When someone squeezes a pair of wafer tweezers too hard, a small stop between the two grips has to take the surplus force. Heights are from the inner face of the grip that carries it.
- Carrying grip: 316L, 2 mm thick and 9 mm wide, with a through hole of 2.000 to 2.010 mm. The hole's last 0.3 mm opens to 2.6 mm at the outer face.
- A finger rests on that outer face, which has grooves 0.2 mm deep; nothing may stand above their bottoms.
- Opposite grip: flat steel, to be stopped 0.25 mm above the inner face.
- Load: up to 70 N, straight along the hole.
- It must not come loose in ultrasonic washing, with water or isopropanol, or at 350 °C. No adhesive.
- 3,000 a year.

The height decides when the stop acts, so a shoulder sets it rather than the depth of pressing. The head is 3 mm across and 0.25 mm high. Its shoulder bears on a ring of π/4 × (3² − 2²) = 3.9 mm², and 70 N puts 18 MPa on it.

The tail is 2.02 mm, held to js7. In the given hole it is 0.005 to 0.025 mm tight, and this fit alone keeps the pin in. A 0.2 mm chamfer leads it in and leaves 1.6 mm of full diameter in the bore. At 1.8 mm long, the tail ends level with the groove bottoms, clear of the finger.

The pin is turned from 316L bar, the same steel as the grip, so both expand alike on a hotplate. Stop face, shoulder and tail come from one chucking, which keeps them square to each other. The head's rim is rounded to 0.1 mm, so that it does not mark the opposite grip.

The part in FreeCAD (millimetres):

```python
"""Stop pin. It stands on its shoulder at z = 0."""

import FreeCAD as App
import Part
from FreeCAD import Vector

GRIP_T = 2
GROOVE_DEPTH = 0.2  # coined
PIN_D = 3
PIN_H = 0.25
PIN_R = 0.1
HOLE_D = 2
TAIL_D, TAIL_L, TAIL_LEAD = HOLE_D + 0.02, GRIP_T - GROOVE_DEPTH, 0.2  # pressed in to the shoulder

head = Part.makeCylinder(PIN_D / 2, PIN_H)
head = head.makeFillet(PIN_R, [e for e in head.Edges if e.CenterOfMass.z > PIN_H - 0.001])

tail = Part.makeCylinder(TAIL_D / 2, TAIL_L, Vector(0, 0, -TAIL_L))
tail = tail.makeChamfer(TAIL_LEAD, [e for e in tail.Edges if e.CenterOfMass.z < -TAIL_L + 0.001])

result = head.fuse(tail).removeSplitter()
Part.show(result)
```
